This is the lifting table of a delivery robot, 200 a year, on which a cabinet's steel plate lies with 2.33 kN that enters up to 215 mm either side of the centreline. From the centre, x lengthwise, it takes four guide posts (M8, ±172, ±112), four roller blocks below (two M6 each, 26 apart about x = ±127, y = ±131), two docking pins (12 mm spigots, x = ±90), two 50 mm magnets at x = ±150 with M4 at y = ±33, a 64 x 24 mm contact block with M4 at x = ±40, and M12 x 1 sensors at (60, -195) and (-60, 195). Skirts 1.5 mm thick hang round it inside 400 x 460 mm, those along x lying over the bent ends of the other two, 3 mm together, and held with them by M4 screws at x = ±180, 6 mm below the top, and no hand may reach the chains beneath.

The cabinet's plate must lie flat, so nothing may stand above the surface except the pins. Posts and roller blocks are held by countersunk screws from above, and magnets, contacts and sensors come up through fitted openings. Otherwise the plate is closed, which keeps hands off the chains.

Its thickness follows from the overhang. Half the load, 1.17 kN, can enter 84 mm outside the roller blocks; that is 98 N m on 397 x 10 mm less four countersinks, or 17 MPa. The same moment runs on between the blocks, and across the middle the openings and holes leave only 199 mm of the width, which makes 30 MPa. The strength is ample, and 10 mm also leaves room for M4 threads in the edges and for an M8 countersink.

The outline is 397 x 454, which leaves the skirts their place inside 400 x 460. I have it laser cut from 6061 plate, with the large openings in the same cut. Screw holes and threads follow in a jig, so that posts and blocks line up.

The part in OpenSCAD (millimetres):

```openscad
// Deck. Closed, so that no hand reaches the chains when the base runs without its cabinet.

$fn = 96;

DECK_L = 400;
DECK_W = 460;
DECK_T = 10;
DECK_SKIRT_T = 1.5;
DECK_SCREW_X = 180;
CAM_X = 127;
CAM_Y = 140;
ROLLER_BLOCK = [44, 16, 48];
ROLLER_BLOCK_BOLTS = 26;
GUIDE_X = 172;
GUIDE_Y = 112;
DOCK_PIN_X = 90;
DOCK_SPIGOT = 12;
CONTACT_SIZE = [64, 24];        // the contacts are central, so the base docks either way round
CONTACT_BOLTS = 80;
SEAT_SENSOR = [60, -195];
MAGNET_X = 150;
MAGNET_D = 50;
MAGNET_BOLTS = 66;
PITCH = [[3, 0.5], [4, 0.7], [5, 0.8], [6, 1], [8, 1.25], [10, 1.5], [12, 1.75], [16, 2]];
CLEAR = [[3, 3.4], [4, 4.5], [5, 5.5], [6, 6.6], [8, 9]];
DECK_EDGE_THREAD = 11;
SIDES = [-1, 1];
eps = 0.01;

function grid(length, width) =
    [for (a = SIDES, b = SIDES) [a * length / 2, b * width / 2]];

CAMS = grid(2 * CAM_X, 2 * CAM_Y);
GUIDES = grid(2 * GUIDE_X, 2 * GUIDE_Y);
ROLLER_BLOCK_Y = CAM_Y - 1 - ROLLER_BLOCK[1] / 2;
ROLLER_BLOCK_SCREWS = [for (p = CAMS, end = SIDES)
    [p[0] + end * ROLLER_BLOCK_BOLTS / 2, sign(p[1]) * ROLLER_BLOCK_Y]];
DOCK_PINS = [for (end = SIDES) [end * DOCK_PIN_X, 0]];
SEAT_SENSORS = [for (end = [1, -1]) end * SEAT_SENSOR];
CONTACT_SCREWS = [for (end = SIDES) [end * CONTACT_BOLTS / 2, 0]];
MAGNETS = [for (end = SIDES) [end * MAGNET_X, 0]];
MAGNET_SCREWS = grid(2 * MAGNET_X, MAGNET_BOLTS);
DECK_EDGE_Y = DECK_W / 2 - 2 * DECK_SKIRT_T;
DECK_EDGE_Z = DECK_T / 2 - 1;

// A blind thread along +z, drilled three pitches deeper, that ends in the drill's point.
module tapped(d, depth) {
    drill = d - lookup(d, PITCH);
    drilled = depth + 3 * lookup(d, PITCH);
    rotate_extrude()
        polygon([
            [0, -eps], [d / 2, -eps], [d / 2, depth],
            [drill / 2, depth], [drill / 2, drilled], [0, drilled + 0.3 * drill]
        ]);
}

// Round holes in a profile.
module holes(d, points) {
    for (p = points)
        translate(p) circle(d = d);
}

module rounded(length, width, radius) {
    offset(r = radius)
        square([length - 2 * radius, width - 2 * radius], center = true);
}

module contact_opening() {
    rounded(CONTACT_SIZE[0] + 0.6, CONTACT_SIZE[1] + 0.6, 3);
}

// A through hole with a 90 degree countersink in the deck's top.
module countersunk(d) {
    r = 1.12 * d;
    translate([0, 0, -eps])
        cylinder(h = DECK_T + 2 * eps, d = lookup(d, CLEAR));
    translate([0, 0, DECK_T - r])
        cylinder(h = r + eps, r1 = 0, r2 = r + eps);
}

module deck() {
    difference() {
        linear_extrude(DECK_T)
            difference() {
                rounded(DECK_L - 2 * DECK_SKIRT_T, 2 * DECK_EDGE_Y, 4);
                contact_opening();
                holes(MAGNET_D + 0.6, MAGNETS);
                holes(12, SEAT_SENSORS);        // M12 x 1
                holes(4, concat(CONTACT_SCREWS, MAGNET_SCREWS));
                holes(DOCK_SPIGOT, DOCK_PINS);
            }
        for (p = GUIDES)
            translate(p) countersunk(8);
        for (p = ROLLER_BLOCK_SCREWS)
            translate(p) countersunk(6);
        for (p = grid(2 * DECK_SCREW_X, 2 * DECK_EDGE_Y))
            translate([p[0], p[1], DECK_EDGE_Z])
                rotate([sign(p[1]) * 90, 0, 0])
                    tapped(4, DECK_EDGE_THREAD);
    }
}

deck();
```
